Two steel plates, each 2 mm thick, form the frame of a switch's toggle drive and must be held exactly 16 mm apart by four of these, for good. The plates can be pierced to suit, but nothing may stand proud of their outer faces. Two of the four also serve as pivots: one for a lever whose cheeks have 6.2 mm bores, the other for a spring guide with a 6.2 mm eye at mid-length. The spring pushes with up to 330 N, and both swing through part of a turn, greased. All four should be one part. Annual quantity is 160,000, for use in a dry cabinet.

A short round pin with a smaller end on each side is natural work for cold heading, and at 160,000 a year it pays to make no chips. C10C is soft enough to rivet.

The body is 6 mm across, which gives the 6.2 mm bores 0.2 mm of play, and 16 mm long, so its shoulders set the plates' distance. With the spring's 330 N at mid-span, bending is 330 x 16 / 4 = 1,320 Nmm, or 62 MPa on a 6 mm round.

Each end is a 4 mm tenon. It is riveted out to 5.8 mm in a 90 degree countersink, which fills the plate's thickness and finishes flush. Both ends are alike, so it can't be put in the wrong way round.

CAD program (OpenSCAD, mm):

```openscad
// Pillar, drawn as riveted in the plates. As headed, each end is a plain 4 mm tenon about 2.5 mm long; the extra 0.5 mm fills the countersink.

$fn = 96;

EAR_FLOOR = 16;
SHEET = 2;
PIN = 6;
TENON = 4;
TENON_HEAD = 5.8;

sink = (TENON_HEAD - TENON) / 2;
end = [
    [TENON_HEAD / 2, -SHEET],
    [TENON / 2, sink - SHEET],
    [TENON / 2, 0],
    [PIN / 2, 0]
];

// A round piece about z, from its (r, z) profile.
module turned(profile) {
    rotate_extrude()
        polygon(concat(
            [[0, profile[0][1]]],
            profile,
            [[0, profile[len(profile) - 1][1]]]
        ));
}

turned(concat(
    end,
    [for (i = [len(end) - 1 : -1 : 0]) [end[i][0], EAR_FLOOR - end[i][1]]]
));
```
